- Roof and back of a mine carrier's tail, over oil tank and cooler. The tail often leads, and may strike the roadway's side at 0.5 m/s with 8 t behind it.
- Datum: x from the centreline, y rearward from the bed's rear board, z from the ground.
- End plates have their inner faces at x = ±780. The tail may reach y = 600.
- Tank: y = 100 to 400, top at z = 900. Its filter, 196 across, rises through the roof at (370, 250).
- Cooler: centred on x = -580, 350 wide, z = 535 to 860, blowing rearward.
- On the roof, near z = 930: radio at (55, 190), M8 at ±110 and ±105; camera, M6 at (-345, 60) and (-255, 60); stop button at (-560, 320), M4 at (-20, -27) and (20, 27) from it. Radio and button have cables from below.
- 40 mm ways for a hose at (600, 57) and a lead at (-160, 57).
- The whole tail, 200 kg, is lifted off by a hoist.
- 30 a year.

A knock at 0.5 m/s with 8 t carries 1 kJ, so this is armour rather than a cover. I use 10 mm S355 in one piece, 1560 mm long, with four bends of 24 mm inside radius. The bends stiffen it, and the sloping faces above and below the back let it glance off an obstacle.

The roof at z = 930 leaves 20 mm over the tank. The filter passes a 220 mm hole with 12 mm all round, so the tail can be fitted first and the filter afterwards.

Behind the cooler I cut a 330 × 170 mm vent, with four M6 threads for a grille. Two M12 threads near the ends take eye bolts, about 1 kN each. At 10 mm the plate is thick enough to tap for everything on the roof. It is laser-cut, folded, tapped and welded to the end plates. The M4 and M6 threads have cores of 3.3 and 5 mm, too small to laser-cut cleanly in 10 mm plate, so these are drilled.

The part in CadQuery (millimetres):

```python
"""Tail hood."""

import cadquery as cq

HALF = 800  # half the width of the bed
SIDES = (-1, 1)  # near, far
TAIL_TOP, TAIL_T, TAIL_SIDE_T, TAIL_BEND = 930, 10, 20, 24  # heavy plate: the tail leads on the way in, and balances the cable reel at the carrier's other end
TAIL_LINE = [(3700, 400), (3810, 450), (3950, 600), (3980, 860), (3860, TAIL_TOP), (3444, TAIL_TOP)]
FILTER_AT = (370, 3690)
COOLER_AT = (-580, 3780)
VENT = (330, 170)
VENT_Z = 730
TAIL_EYES = [(side * 700, 3720) for side in SIDES]  # tapped for eye bolts: the tail weighs 200 kg
RADIO_AT, RADIO_BOLTS = (55, 3630), [(x, y) for x in (-110, 110) for y in (-105, 105)]
STOP_AT, STOP_SCREWS = (-560, 3760), [(-20, -27), (20, 27)]
REAR_CAMERA_AT = (-300, 3425)
REAR_LEAD_AT = (-160, 3497)
CAMERA_SCREWS = [(-45, -75), (45, -75)]
Z = cq.Vector(0, 0, 1)


def moved(points, by):
    return [(u + by[0], v + by[1]) for u, v in points]


def folded(t, r, width, *line):
    """A folded sheet: one face follows the line, which turns left; the metal lies on its left, r is the inside radius."""
    points = [cq.Vector(*p) for p in line]
    normals = [Z.cross(b - a).normalized() for a, b in zip(points, points[1:])]
    back = []
    for p, m, n in zip(points, normals[:1] + normals, normals + normals[-1:]):
        q = p + (m + n) * (t / (1 + m.dot(n)))
        back.append((q.x, q.y))
    sheet = cq.Workplane("XY").polyline([*line, *back[::-1]]).close().extrude(width)
    for outside, inside in zip(line[1:-1], back[1:-1]):
        sheet = sheet.edges(cq.selectors.NearestToPointSelector((*outside, width / 2))).fillet(r + t)
        sheet = sheet.edges(cq.selectors.NearestToPointSelector((*inside, width / 2))).fillet(r)
    return sheet


SHELF_X = HALF - TAIL_SIDE_T
TAIL_HOSE_AT, GROMMET_D = (600, 3497), 40
BACK_WAY = (cq.Vector(*TAIL_LINE[3]) - cq.Vector(*TAIL_LINE[2])).normalized()
GRILLE_SCREWS = [(x, y) for x in (-VENT[0] / 2 - 15, VENT[0] / 2 + 15) for y in (-60, 60)]


def make_tail_hood():
    """Local x, y and z are the brief's y + 3440, z and x + 780; the places above also have 3440 added to y."""
    hood = folded(TAIL_T, TAIL_BEND, 2 * SHELF_X, *TAIL_LINE)

    middle = cq.Vector(*TAIL_LINE[2], SHELF_X + COOLER_AT[0]) + BACK_WAY * ((VENT_Z - TAIL_LINE[2][1]) / BACK_WAY.y)
    back = cq.Plane(origin=middle, xDir=(0, 0, -1), normal=BACK_WAY.cross(Z))  # the vent's middle; z looks out
    vent = cq.Sketch().rect(*VENT).vertices().fillet(15).reset().push(GRILLE_SCREWS).circle(6 / 2)
    hood = hood.cut(cq.Workplane(back).placeSketch(vent).extrude(-TAIL_T))

    roof_holes = {
        220: [FILTER_AT],
        GROMMET_D: [TAIL_HOSE_AT, REAR_LEAD_AT],
        50: [RADIO_AT],
        16: [STOP_AT],
        12: TAIL_EYES,
        8: moved(RADIO_BOLTS, RADIO_AT),
        6: [(REAR_CAMERA_AT[0] - x, REAR_CAMERA_AT[1] - y) for x, y in CAMERA_SCREWS],
        4: moved(STOP_SCREWS, STOP_AT),
    }
    roof = cq.Workplane("ZX", origin=(0, TAIL_TOP, SHELF_X))
    for d, points in roof_holes.items():
        hood = hood.cut(roof.pushPoints(points).circle(d / 2).extrude(-TAIL_T))
    return hood


result = make_tail_hood()
```
